The gripper of a palletizing arm is plugged in at the wrist. Design the holder for that socket.

It sits on the wrist's flat deck, on two M6 threads 32 mm apart. Outward from their line, the deck ends after 22 mm. The socket faces outward with its centre 48 mm above the deck, and its angled plug hangs down past the deck's edge. The plug's lead leaves it 32.5 mm outward from the face on which the socket's flange bears. Behind its flange the socket has an M16 neck 14 mm long, which passes the holder and takes a thin nut, 24 mm across flats. A 6 mm lead is already wired to the socket and carries a plug at its far end, so it can't be threaded through a hole. The nut was slipped onto this lead before it was wired.

The socket is in place before the holder is screwed down. Somebody will pull on the lead: allow 100 N. 300 a year, in a dusty hall.

A lead with something at both ends has to go in from the side. The 16.5 mm hole for the socket's neck is therefore open to the top through an 8 mm slit, which passes the 6 mm lead; the nut and flange bridge it.

The holder is an angle of 3 mm S235, 52 mm wide, laser-cut and bent once. A level pull of 100 N at 48 mm gives 4.8 N m, or 4,800 / 78 = 62 MPa at the bend. An upward pull on the plug's lead is worse: it acts 36 + 32.5 = 68.5 mm from the screws' line, where the two 6.6 mm holes leave the foot a section modulus of 58 mm³, and gives 6,850 / 58 = 118 MPa. S235 yields at 235 MPa, so the holder stands both.

The upright stands 36 mm out from the screws, past the deck's edge. The neck then ends 22 mm from the screws' line, so a key still reaches their heads with the socket fitted. The hole is 48 mm up as asked, and the upright ends at 76 mm.

The foot reaches 12 mm behind the screws. Tumbling takes the burr off the slit before powder coating, so it doesn't cut the lead.

The part in CadQuery (millimetres):

```python
"""Plug holder. Origin between its screws; its upright stands toward -x."""

import cadquery as cq

CLEAR = {3: 3.4, 4: 4.5, 5: 5.5, 6: 6.6, 8: 9, 10: 11, 12: 13.5, 16: 17.5, 20: 22}

HOLDER_THREADS = [(0, y) for y in (-16, 16)]
PLATE_SHEET = 3
HOLDER, HOLDER_TOE, HOLDER_R, HOLDER_SOCKET = (48, 76, 52), 12, 3, 48  # foot, height, width; foot past the screws; inside radius; height of the socket
GLAND_HOLE, HOLDER_SLIT = 16.5, 8  # for M16 x 1.5; the socket's lead is laid in through the slit

foot, high, wide = HOLDER
heel = HOLDER_TOE - foot

holder = (
    cq.Workplane("XZ")
    .polyline([
        (HOLDER_TOE, 0),
        (HOLDER_TOE, PLATE_SHEET),
        (heel + PLATE_SHEET, PLATE_SHEET),
        (heel + PLATE_SHEET, high),
        (heel, high),
        (heel, 0),
    ])
    .close()
    .extrude(wide / 2, both=True)
    .edges(cq.selectors.NearestToPointSelector((heel + PLATE_SHEET, 0, PLATE_SHEET)))
    .fillet(HOLDER_R)
    .edges(cq.selectors.NearestToPointSelector((heel, 0, 0)))
    .fillet(HOLDER_R + PLATE_SHEET)
)
holder = holder.faces("<Z").workplane(origin=(0, 0, 0)).pushPoints(HOLDER_THREADS).hole(CLEAR[6])
holder = holder.faces("<X").workplane(origin=(heel, 0, HOLDER_SOCKET)).hole(GLAND_HOLE)

slit = (
    cq.Workplane("XY", origin=(heel, 0, HOLDER_SOCKET))
    .box(4 * PLATE_SHEET, HOLDER_SLIT, high, centered=(True, True, False))
)

result = holder.cut(slit)
```
